This part holds a water-driven pool cleaner together. Datum: floor under the suction tube's axis; x right, y forward, z up, in mm. Screw points (x,y):

- Facing down, z 94.5: gearbox (-50,55), (-58,-92), (37,-60), (38,-21); front axle block (27,98), (35,60); rear block (27,-93), (37.5,-122); tensioner pins (37.5,18.5), (36.5,32).
- Facing down: manifold, z 43, (-23,-57), (21,-62), (-22,50); belly cover, z 50, (22,53).
- Facing up: tube, z 108.5, (0,46), (±21,-77.5); chain guard, z 121.5, (34.5,-40); housing, z 142, (3,62), (35,-75), (-32,-91), screwed from below.
- Steel weights, 35 x 20 x 15: one below at (5,78.5), its length along x; one above at (33,-102.5), its length along y.

The 68.4 mm tube passes through at the origin. Behind it a 26 mm feed riser comes up from below at (0,-67) into the tube's 31 mm mast, which starts at z 108.5 with a lug plate over x ±27, y -83 to -54. Next come the manifold's chamber, up to 32 mm wide at z 104, from y -84 to -102, and a grille that widens to the rear. The gearbox, at left, rises through z 104 too: it reaches x -40.5 from y -79 to -1, and x -56 on to y 43. The axle blocks' 20 mm collars lie at x 40 to 44, y 77 and -108, z 87.5. Round each block's screw at x 27, a socket 10.8 mm wide and 1.2 mm deep takes the end of this part's post, and with the collar sets the wheel's direction. A wheel can push up with 300 N at x 98.5. Chlorinated water; 40,000 a year.

Most points hang a little below or stand a little above z 104, so I put a 3.4 mm deck there and reach each point with its own post. PBT with 30% glass stays stiff in water, and injection moulding forms all posts in one shot, since every one lies along the mould's opening.

A fence 10 mm high round the deck, with a gap where the tube's rear lug plate lies, and ribs 8 mm deep below it carry the bending. Brass inserts take the machine screws that end in this part, as those threads must survive service.

The wheel load decides the right side. A 2.7 mm saddle rib at x 41.5 rests on each axle collar. The inner screw, 14.5 mm inboard, then holds about 980 N at the front and 1,100 N at the rear. The rear axle hangs on a narrow arm behind the tube, so the arm gets a keel, braces between its posts, a tie on top and a raised piece of fence up to the housing post.

The part in CadQuery (millimetres):

```python
"""Frame. A fenced deck above the axles, with posts below for gearbox, axles and manifold, and above for tube and housing."""

import math
import cadquery as cq

TYRE_R = 87.5
AXLE_Z = TYRE_R
FRONT_Y, REAR_Y, CROSS_Y = 77, -108, -40
DRAFT = 0.7
SLOPE = math.tan(math.radians(DRAFT))
CLEAR_10 = 5.4
INSERT_D, INSERT_L, BOSS_D = 6.4, 7, 11  # the hole for a heat-set insert
TAPPING_PILOT = 3.3
COVER_SCREWS = ((22, 53, 50), (32, -48, 52), (-62, -37, 33))  # x, y, z of the seat on frame, shaft arm and gear case
HOUSING_SCREWS, HOUSING_SEAT_Z = ((3, 62), (35, -75), (-32, -91)), 142
EAR_H = 7
CASE_EARS = ((-50, 55), (-58, -92), (37, -60), (38, -21))
SEAT_Z = AXLE_Z + EAR_H  # where gearbox and axle blocks meet the frame
BLOCK_FACE_X = 44
FRONT_BLOCK, REAR_BLOCK = ((27, 21), (35, -17)), ((27, 15), (37.5, -14))  # their screws: x, and y from the axle
MOUTH_R = 10
MOUTH_W = 4
SADDLE_Z = 96
GUIDE_PINS = ((37.5, 18.5), (36.5, 32))
GUARD_R = 34
GUARD_SCREW = (34.5, CROSS_Y)
DECK_Z, DECK_T, FENCE_H, RIB_H, RIB_T = 104, 3.4, 10, 8, 2.4
DECK_TOP, FENCE_TOP = DECK_Z + DECK_T, DECK_Z + DECK_T + FENCE_H
DECK = ((43, 118, 8), (0, 102, 60), (-40, 78, 60), (-63, 60, 5), (-63, 48, 3), (-54, 48, 3), (-54, 6, 3), (-39.5, 6, 3), (-39.5, -84.5, 3), (-66, -84.5, 4), (-66, -99, 4),
        (-19, -99, 4), (-15.5, -80, 3), (-15.5, -52, 9), (15.5, -52, 9), (15.5, -80, 3), (19, -99, 3), (31.5, -112, 4), (31.5, -129, 4), (43, -129, 4))
RIBS = (((40, 111), (-6, 95.5)), ((-6, 95.5), (-36, 76.5)), ((-36, 76.5), (-50, 55)), ((-50, 55), (-22, 50)), ((-22, 50), (22, 53)), ((22, 53), (35, 60)), ((-22, 50), (-28, 81.5)), ((27, 98), (40, 111)), ((35, 60), (36.5, 32)), ((-22, 50), (-36, 22)))
TOP_RIBS = (((-53, 22), (-30, 16)), ((-38, 77), (-20, 31)), ((-3, 99), (-8, 73)), ((30, 112), (15, 68)), ((42, 77), (9, 64)), ((42, 43), (20, 32)), ((-48, 69), (-3, 62)),
            ((-38.5, -30), (-22, -30)), ((-38.5, -66), (-29, -66)), ((42, -49), (29, -49)), ((42, -84), (35, -101)), ((-47, -98), (-47, -85.5)), ((42, 58), (9, 61)))
BRACE_Y, TIE, KNEE_H, KNEE_L = -84, ((19.5, -94), (31, -80)), 12, 4  # the rear arm: where its brace meets the keel, the tie on top of it, and the knee on its fence
BALLAST = (35, 20, 15)
BALLAST_AT = (5, 78.5)
REAR_BALLAST_AT = (33, -102.5)
TUBE_SCREWS = ((0, 46), (21, -77.5), (-21, -77.5))
TUBE_SEAT_Z = 108.5
SPLIT_Z = 40
MANIFOLD_SCREWS, MANIFOLD_LUG_T = ((-23, -57), (21, -62), (-22, 50)), 3


def outline(corners, z):
    """A wire through (x, y) corners at height z; a third number rounds that corner."""
    points, path = [cq.Vector(*c[:2]) for c in corners], cq.Workplane("XY", origin=(0, 0, z))
    for k, corner in enumerate(corners):
        p = start = points[k]
        if len(corner) == 3:
            a, b = (points[k - 1] - p).normalized(), (points[(k + 1) % len(points)] - p).normalized()
            half = math.acos(a.dot(b)) / 2
            reach = corner[2] / math.tan(half)
            start = p + a * reach
        path = path.lineTo(start.x, start.y) if k else path.moveTo(start.x, start.y)
        if len(corner) == 3:
            middle = p + (a + b).normalized() * (corner[2] / math.sin(half) - corner[2])
            path = path.threePointArc(middle, p + b * reach)
    return path.close().val()


def turned(profile, x, y):
    """An (r, z) profile revolved about the upright axis through x, y."""
    return cq.Workplane("XZ", origin=(x, y, 0)).polyline(profile).close().revolve(360, (0, 0, 0), (0, 1, 0)).val()


def peg(x, y, z0, z1, d, slope=SLOPE):
    """An upright boss or hole, d across at z0, whose radius changes by slope toward z1."""
    return turned([(0, z0), (d / 2, z0), (d / 2 + slope * abs(z1 - z0), z1), (0, z1)], x, y)


def inset(corners, by):
    """The corners moved to the left of their run, which is inward for a counter-clockwise outline."""
    points, moved = [cq.Vector(*c[:2]) for c in corners], []
    for k, p in enumerate(points):
        before = (p - points[k - 1]).normalized()
        after = (points[(k + 1) % len(points)] - p).normalized()
        q = p + cq.Vector(-before.y - after.y, before.x + after.x) * (by / (1 + before.dot(after)))
        turn = math.copysign(by, before.cross(after).z)
        moved.append((q.x, q.y, *(max(r - turn, 0.4) for r in corners[k][2:])))
    return moved


def drafted(corners, z0, z1, slope=SLOPE):
    """A counter-clockwise outline at z0 drawn out to z1, narrowing by slope."""
    return cq.Solid.makeLoft([outline(corners, z0), outline(inset(corners, slope * abs(z1 - z0)), z1)], True)


def web(start, end, thickness, z0, z1, slope=SLOPE):
    """A rib between two points, thickest at z0."""
    a, b = cq.Vector(*start), cq.Vector(*end)
    side = cq.Vector(a.y - b.y, b.x - a.x).normalized() * (thickness / 2)
    return drafted([(p.x, p.y) for p in (a - side, b - side, b + side, a + side)], z0, z1, slope)


def insert_hole(x, y, mouth, end):
    """The seat of a brass insert, and the cored hole behind it."""
    way = math.copysign(1, end - mouth)
    seat = mouth + way * INSERT_L
    return turned([(0, mouth - way), (INSERT_D / 2 + 0.055, mouth - way), (INSERT_D / 2 - 0.035, seat), (INSERT_D / 2 - 0.15, seat), (INSERT_D / 2 - 0.15 - 0.011 * abs(end - seat), end), (0, end)], x, y)


def group(shapes):
    """Several solids on one workplane, to be joined or cut together."""
    return cq.Workplane("XY").newObject(shapes)


GUARD_SEAT_Z = AXLE_Z + GUARD_R
BLOCK_SCREWS = [(x, axle + y) for axle, screws in ((FRONT_Y, FRONT_BLOCK), (REAR_Y, REAR_BLOCK)) for x, y in screws]
FRAME_POSTS = [*((x, y, SEAT_Z) for x, y in (*CASE_EARS, *BLOCK_SCREWS, *GUIDE_PINS)), *((x, y, SPLIT_Z + MANIFOLD_LUG_T) for x, y in MANIFOLD_SCREWS), COVER_SCREWS[0]]


def fenced_deck(top):
    return group([drafted(DECK, DECK_Z, top)]).cut(group([drafted(inset(DECK, 2.6), DECK_TOP, top + 1, -SLOPE)]))


def rear_arm_ribs(keel):
    """A keel under the fence, braces from post to post and a tie across them on top, so that the rear wheel doesn't twist the deck's arm"""
    inner, outer = BLOCK_SCREWS[2:]
    runs = (((keel, CASE_EARS[2][1]), (keel, outer[1])), (MANIFOLD_SCREWS[1], TUBE_SCREWS[1]), (TUBE_SCREWS[1], inner), (inner, outer), (inner, (keel, BRACE_Y)))
    return [web(a, b, RIB_T, DECK_Z + 0.5, DECK_Z - RIB_H) for a, b in runs] + [web(*TIE, DECK_T, DECK_Z + 0.5, FENCE_TOP - 1)]


def fence_knee():
    """The fence rises to the right rear post, ahead of the ballast"""
    (x, y), toe, top = HOUSING_SCREWS[1], REAR_BALLAST_AT[1] + BALLAST[0] / 2 + 0.4, FENCE_TOP + KNEE_H
    side = [(y + 0.3, FENCE_TOP - 1), (y, top), (y - KNEE_L, top), (toe, FENCE_TOP), (toe, FENCE_TOP - 1)]
    return fenced_deck(top + 1).intersect(cq.Workplane("YZ", origin=(x, 0, 0)).polyline(side).close().extrude(BLOCK_FACE_X - x))


(bx, by), top, saddle = BALLAST_AT, FENCE_TOP, BLOCK_FACE_X - MOUTH_W + 1.5
mouths = (
    cq.Workplane("YZ", origin=(BLOCK_FACE_X - MOUTH_W - 1, 0, 0))
    .pushPoints([(FRONT_Y, AXLE_Z), (REAR_Y, AXLE_Z)])
    .circle(MOUTH_R)
    .extrude(MOUTH_W + 1)
)

frame = fenced_deck(top).union(fence_knee())
frame = frame.cut(group([drafted([(-28, -86), (28, -86), (28, -46), (-28, -46)], DECK_TOP, top + 1, -SLOPE)]))
frame = frame.union(group([peg(x, y, z, DECK_Z + 0.5, BOSS_D - 0.4, 0.01) for x, y, z in FRAME_POSTS]))
frame = frame.union(group([web(a, b, RIB_T, DECK_Z + 0.5, DECK_Z - RIB_H) for a, b in RIBS] + [web(a, b, RIB_T, DECK_Z + 0.5, top - 1) for a, b in TOP_RIBS]))
frame = frame.union(group([web((bx + way * (BALLAST[0] / 2 + 1.5), by - 7), (bx + way * (BALLAST[0] / 2 + 1.5), by + 7), RIB_T, DECK_Z + 0.5, DECK_Z - RIB_H) for way in (1, -1)]))
frame = frame.union(group(rear_arm_ribs(saddle)))
frame = frame.union(group([web((saddle, y - 7.5), (saddle, y + 7.5), RIB_T + 0.3, DECK_Z + 0.5, SADDLE_Z) for y in (FRONT_Y, REAR_Y)]))
frame = frame.cut(mouths)
frame = frame.union(group([peg(x, y, DECK_Z + 0.5, HOUSING_SEAT_Z, 15, -SLOPE) for x, y in HOUSING_SCREWS]))
frame = frame.union(group([peg(x, y, DECK_Z + 0.5, z, d, -SLOPE) for x, y, z, d in ((bx, by, DECK_Z + 11, BOSS_D), (*REAR_BALLAST_AT, top, BOSS_D + 0.4), (*GUARD_SCREW, GUARD_SEAT_Z, 8.6))]))
frame = frame.union(group([peg(x, y, DECK_Z + 0.5, z, BOSS_D - 0.4, -SLOPE) for x, y in TUBE_SCREWS for z in (TUBE_SEAT_Z, DECK_Z - RIB_H)]))
frame = frame.cut(group([insert_hole(x, y, z, DECK_TOP) for x, y, z in FRAME_POSTS] + [insert_hole(bx, by, DECK_Z, DECK_Z + 12), insert_hole(*REAR_BALLAST_AT, top, DECK_TOP)] + [insert_hole(x, y, TUBE_SEAT_Z, DECK_Z - RIB_H - 1) for x, y in TUBE_SCREWS]))
frame = frame.cut(group([peg(x, y, HOUSING_SEAT_Z - 3, DECK_Z - 1, 9.9) for x, y in HOUSING_SCREWS] + [peg(*GUARD_SCREW, GUARD_SEAT_Z + 1, DECK_TOP - 1, TAPPING_PILOT + 0.1, -0.01)]))
frame = frame.cut(group([peg(x, y, HOUSING_SEAT_Z - 4, HOUSING_SEAT_Z + 1, CLEAR_10, 0) for x, y in HOUSING_SCREWS] + [peg(0, 0, DECK_Z - 12, top, 69)]))

result = frame
```
